Design the foot that stands under each of the three limbs of a transformer core and carries it on the tank floor, in oil at up to 100 °C; 300 are needed a year. From the foot's centre, M16 × 35 bolts come down at 200 mm to front and rear through 12 mm clamp flanges and a 3 mm pad, and under the two outer limbs 50 mm floor pins stand at 290 mm to front and rear, straight from 3 to 30 mm above the floor and then tapered. The core and windings, about 5.4 t, are lowered blind over the pins, rest with about 18 kN on each foot, and may push sideways at 3 g in transport, which is 5,400 × 3 × 9.81 / 4 = 40 kN a pin.

A flat bar-shaped plate, 700 × 120 × 25 mm, links both clamps to the floor pins. It is cut from S235 plate with its locating holes, and only the two M16 holes are then tapped.

The thickness follows from the bolts: 35 − 12 − 3 leaves 20 mm of thread in the foot, and the bolt ends stay 5 mm off the floor.

The locating holes are 56 mm, which gives 3 mm all round a pin, so that a swinging 5.4 t load can find all four. At 3 g a pin bears on the hole with 40,000/(50 × 22) = 36 MPa. A push across the foot bends it at the bolt hole, 90 mm away, to 40,000 × 90 × 6/(25 × 120²) = 60 MPa, far below yield.

The middle foot has no pins under it but keeps the same holes, so one shape serves all three places.

The model, in build123d:

```python
"""Core foot."""

from functools import cache
from build123d import *

FOOT_W = 120
FOOT_L = 700
FOOT_T = 25
LOCATOR_Y = 290
LOCATOR_D = 50
LOCATOR_PLAY = 6
ROD_Y = 200


def cut_holes(holes):
    """Cuts (diameter, points) rows from the open sketch."""
    for d, points in holes:
        with Locations(*points):
            Circle(d / 2, mode=Mode.SUBTRACT)


def slab(w, h, t, holes=(), r=0):
    with BuildPart() as part:
        with BuildSketch():
            RectangleRounded(w, h, r) if r else Rectangle(w, h)
            cut_holes(holes)
        extrude(amount=t)
    return part.part


FOOT_BOLTS = [(0, -ROD_Y), (0, ROD_Y)]


@cache
def make_core_foot():
    return slab(FOOT_W, FOOT_L, FOOT_T, [(16, FOOT_BOLTS), (LOCATOR_D + LOCATOR_PLAY, [(0, -LOCATOR_Y), (0, LOCATOR_Y)])], 10)


result = make_core_foot()
```
